An aircraft wing rests on two channel beams, each with its web upright and its open side facing forward. Ribs inside each channel stop its upper flange from folding down.

- Channel: 180 mm high, 90 mm deep, 8 mm thick all round, with square inner corners.
- Worst case: one beam's whole share of the wing, 7.5 kN, comes down on the flange above a single rib.
- The rib must not stand out of the open side, where straps and padding pass.
- It goes in from the open side and is fixed to web and flanges.
- Outdoors; 400 a year.

Halfway out on the flange, 7.5 kN bends its root with about 300 N m. A plate standing upright across the channel carries that load back into the web instead. The lower flange is no support here, since no rib stands over one of the two posts that carry the beam.

The inside measures 164 × 82 mm. I cut the rib 163.4 mm high, so it slides in with 0.3 mm at top and bottom and the welds can close the gap. At 82 mm deep it touches the web and ends flush with the flanges.

A thickness of 10 mm is far more than the load needs: 7.5 kN over 820 mm² is 9 MPa under the flange, and where the rib meets the web, the 300 N m make about 7 MPa of bending and the load 5 MPa of shear. Plain S235 is therefore enough. The rib is a simple rectangle with no holes or notches, since the channel's inner corners are square. Laser cutting and tumbling leave it ready to weld, and it is painted with its beam.

The part in build123d (millimetres):

```python
"""Support rib, drawn lying down: x runs up from the beam's mid-height, y forward from the back of its web, z along the beam."""

from build123d import *

SKIN = 10
SUPPORT = (180, 90, 8)


def outline(corners):
    """A sketch through corners (x, y) or (x, y, radius)."""
    with BuildSketch() as sketch:
        Polygon(*[c[:2] for c in corners], align=None)
        for x, y, radius in (c for c in corners if len(c) == 3):
            fillet(sketch.vertices().sort_by_distance((x, y, 0))[0], radius)
    return sketch.sketch


h, w, wall = SUPPORT
with BuildPart() as p:
    extrude(outline([(wall - h / 2 + 0.3, wall), (h / 2 - wall - 0.3, wall), (h / 2 - wall - 0.3, w), (wall - h / 2 + 0.3, w)]), SKIN)

result = p.part
```
